An ionizer bar that hangs over silicon wafers needs 12,000 replaceable corona electrodes a year, each working at 7.5 kV and about 2 µA in clean air with a trace of ozone. Measured from the bottom of its blind socket, the electrode passes a 1.7 mm bore, a 2.1 mm recess from 4.6 to 7.2 mm, a 1.7 mm bead on four spring tines up to the countersunk mouth at 8 mm, and a 2.3 mm throat from 8.2 to 9 mm, and must end 0.5 to 1 mm inside the rim of an 8.5 mm cup at 21.8 mm. Tweezers alone must change it: it holds against 2 N and comes out below 10 N, while each tine presses with about 2.8 N when spread by 0.15 mm.

The electrode must make a fine corona tip and click into a socket without tools. I turn it from 2 mm ground titanium wire and passivate it; titanium is tough enough for tweezers and resists the ozone. The middle 8.6 mm stays as ground, so the collet holds it there and only 4 mm at the tip and 8.4 mm at the other end stand out to be cut.

A 4 mm cone runs down to a 0.1 mm tip, which concentrates the field. At 21 mm long, the point bottoms in the socket with its tip 0.8 mm inside the rim.

The 1.6 mm pilot finds the 1.7 mm bore, then a 0.8 mm ramp spreads the tines until their bead drops into a 1.8 mm neck. The neck's flanks rise 0.1 mm in 0.4 mm. With friction of 0.15, pulling out takes about 4 x 2.8 x (0.25 + 0.15) / (1 - 0.25 x 0.15) = 4.7 N; at 0.45, when dry, it takes 8.8 N. Both need a test.

The part in OpenSCAD (millimetres):

```openscad
// Emitter point. The tip lies at z = 0. The pilot finds the socket, the ramp spreads its tines, and their bead drops into the neck.

$fn = 96;

tine_l = 8;
bead_l = 0.8;
lead_in = 0.2;
point_d = 2;
point_l = 21;
cone_l = 4;
tip_d = 0.1;
pilot_d = 1.6;
pilot_l = 5;
ramp_l = 0.8;
neck_d = 1.8;  // the socket's bead clicks into this neck of the point
flank_l = 0.4;

mouth = point_l - tine_l;
pilot = point_l - pilot_l;

module point() {
    rotate_extrude()
        polygon([
            [0, 0],
            [tip_d / 2, 0],
            [point_d / 2, cone_l],
            [point_d / 2, mouth - flank_l],
            [neck_d / 2, mouth],
            [neck_d / 2, mouth + bead_l],
            [point_d / 2, mouth + bead_l + flank_l],
            [point_d / 2, pilot - ramp_l],
            [pilot_d / 2, pilot],
            [pilot_d / 2, point_l - lead_in],
            [pilot_d / 2 - lead_in, point_l],
            [0, point_l]
        ]);
}

point();
```
